Two ends of an open GT2 belt, 9 mm wide with 2 mm pitch and a 0.6 mm backing, must be joined to a moving carriage, which drives with up to 80 N; at rest the belt is tensioned to 40 N. Each robot has two such places, so 400 pieces a year are needed. Taking the belt's middle line as datum, the carriage offers a seat only from 4.8 mm to 11 mm on one side of it, on two lugs 23 mm apart that each run 8.5 mm along the belt, level with the belt's back, with 3.4 mm holes 16 mm either way along the belt and 7.5 mm off the line, through 8 mm of metal. The belt's teeth face away from the carriage, its other strand runs 12 mm behind that seat, and the ends have to be laid in from the carriage side with the piece already fixed, then held down by a cap 22 mm long and 20 mm wide, which goes between the lugs and has 3.4 mm holes at mid-length, 7.5 mm either side of the line.

The ends are held by their teeth, so tension does not rely on friction. I mill a plate of 6061, 40 x 22 x 4 mm, which fits between the two strands.

A channel 9.6 mm wide and 0.6 mm deep takes the belt's backing, so its back lies flush with the seat. Nineteen grooves at 2 mm pitch, 1.2 mm wide and 0.8 mm deeper, take the teeth. Close to the motor, an end feels nearly the whole drive on top of the belt's tension, at most 40 + 80 = 120 N. The cap covers about five teeth of each end; if those alone hold, each carries 120 / 5 = 24 N.

Both carriage screws sit on one side of the channel, because the other side must stay open for laying in the belt. Two more threads, 7.5 mm either side of the line at mid-length, hold the cap. All four are M3 through the full 4 mm, which is eight turns.

The part in CadQuery (millimetres):

```python
"""Belt clamp. Origin in the middle of the face that seats on the carriage. Both ends of the belt are laid in its teeth from the open side."""

import cadquery as cq

BELT_PITCH = 2
BELT_W = 9
BELT_T = 0.6
CLAMP_L = 40
CLAMP_W = 22
CLAMP_T = 4
CLAMP_SCREWS = [(-16, 7.5), (16, 7.5)]
BELT_CAP_SCREWS = (-7.5, 7.5)
BELT_LANE = 9.6

teeth = CLAMP_L // BELT_PITCH - 1

clamp = cq.Workplane("XZ").rect(CLAMP_L, CLAMP_W).extrude(CLAMP_T).edges("|Y").fillet(1.5)

lane = cq.Workplane("XZ").rect(CLAMP_L, BELT_LANE).extrude(BELT_T)
slots = (
    cq.Workplane("XZ", origin=(0, -BELT_T, 0))
    .rarray(BELT_PITCH, 1, teeth, 1)
    .slot2D(BELT_W + 0.5, 1.2, 90)
    .extrude(0.8)
)
screws = (
    cq.Workplane("XZ")
    .pushPoints(CLAMP_SCREWS + [(0, z) for z in BELT_CAP_SCREWS])
    .circle(3 / 2)
    .extrude(CLAMP_T)
)

result = clamp.cut(lane).cut(slots).cut(screws)
```
